A slide has a 35 mm wide slot along its top, open to dust and light chips. We need something thin that closes it, stays still, and lets the carriage travel 200 mm.

It lies in a recess 49 wide, on two magnetic tapes 4 wide at 21 either side of the centreline. The body is 362 long. Beyond each end a clamp, 42 x 11, holds it with two M4 screws, 11.5 either side of centre and 5.5 from the body.

Inside the carriage it runs through a channel 48 wide. Rollers 117 apart press it onto its seat, and two 4 mm rods, 43 apart, lift it 8.4 between them. The tightest bend is estimated at R42 and repeats on every pass, one shift a day. The rollers go in after one end has been clamped, and draw in about 1 mm of length. Plan for 1,000 a year.

It has to be springy, rust-free and magnetic. Hard-rolled 301 stainless is all three, since cold rolling makes it magnetic.

Thickness follows from fatigue. At 0.1 mm, a bend of R42 gives 193,000 × 0.1 / (2 × 42) = 230 MPa, against an expected endurance limit of 540 MPa; twice the thickness at the same radius would bring 460 MPa and leave little margin. The coil has rounded edges, because cracks start at slit burrs.

A width of 47 mm overlaps the slot by 6 mm each side and leaves 0.5 mm each side in the carriage's channel. One small die pierces the ends and shears the strip to length. It stays flat; the hump is only its elastic shape where the carriage stands.

One end has round 4.5 mm holes. The other has slots 2 mm longer, so the rollers can draw in their length before that end is clamped.

CAD program (OpenSCAD, mm):

```openscad
// Cover strip, drawn as fitted. Flat when free, and then 386.9 long.
//
// y = 0 is the carriage's middle, 210 from the near end of the body; z = 0 is the strip's seat.
// The hump, 8.4 high at the rods and 11.3 in the middle, is drawn in plain arcs of R75;
// the real strip bends tightest, to about R42, under the rollers.

$fn = 96;

CLEAR_4 = 4.5;
CARRIAGE_Y = 210;
BODY_L = 362;
CLAMP_L = 11;
CLAMP_XS = [-11.5, 11.5];
CLAMP_IN = CLAMP_L / 2;
STRIP_W = 47;
STRIP_T = 0.1;
HUMP_ANGLE = 20;
HUMP_R = 75;
CROWN_L = 2;
STRIP_SLOT = 2;  // slots at the far end set the strip's slack
ROLLER_Y = 58.5;
HUMP_FOOT_Y = ROLLER_Y - (HUMP_R + STRIP_T) * tan(HUMP_ANGLE / 2);
CREST_Y = CROWN_L / 2 + HUMP_R * tan(HUMP_ANGLE / 2);
HUMP_H = (HUMP_FOOT_Y - CREST_Y) * tan(HUMP_ANGLE);
near = -CLAMP_L - CARRIAGE_Y;
far = BODY_L + CLAMP_L - CARRIAGE_Y;
ARC_STEPS = 40;
eps = 0.01;

function arc(centre, r, from, to) = [
    for (i = [0 : ARC_STEPS])
        let (a = from + (to - from) * i / ARC_STEPS)
            centre + r * [cos(a), sin(a)]
];

function reversed(points) = [for (i = [len(points) - 1 : -1 : 0]) points[i]];

// The strip's line from near to far, at height t within its thickness
function strip_line(t) =
    let (
        foot_z = HUMP_R + STRIP_T,
        foot_r = HUMP_R + STRIP_T - t,
        crest_z = HUMP_H - HUMP_R,
        crest_r = HUMP_R + t
    )
    concat(
        [[near, t]],
        arc([-ROLLER_Y, foot_z], foot_r, 270, 270 + HUMP_ANGLE),
        arc([-CROWN_L / 2, crest_z], crest_r, 90 + HUMP_ANGLE, 90),
        arc([CROWN_L / 2, crest_z], crest_r, 90, 90 - HUMP_ANGLE),
        arc([ROLLER_Y, foot_z], foot_r, 270 - HUMP_ANGLE, 270),
        [[far, t]]
    );

module side() {
    polygon(concat(strip_line(0), reversed(strip_line(STRIP_T))));
}

module slot(length, d) {
    hull()
        for (y = [-length / 2, length / 2])
            translate([0, y]) circle(d = d);
}

module strip() {
    difference() {
        rotate([90, 0, 90])
            linear_extrude(STRIP_W, center = true)
                side();
        translate([0, 0, -eps])
            linear_extrude(STRIP_T + 2 * eps)
                for (x = CLAMP_XS) {
                    translate([x, near + CLAMP_IN]) circle(d = CLEAR_4);
                    translate([x, far - CLAMP_IN]) slot(STRIP_SLOT, CLEAR_4);
                }
    }
}

strip();
```
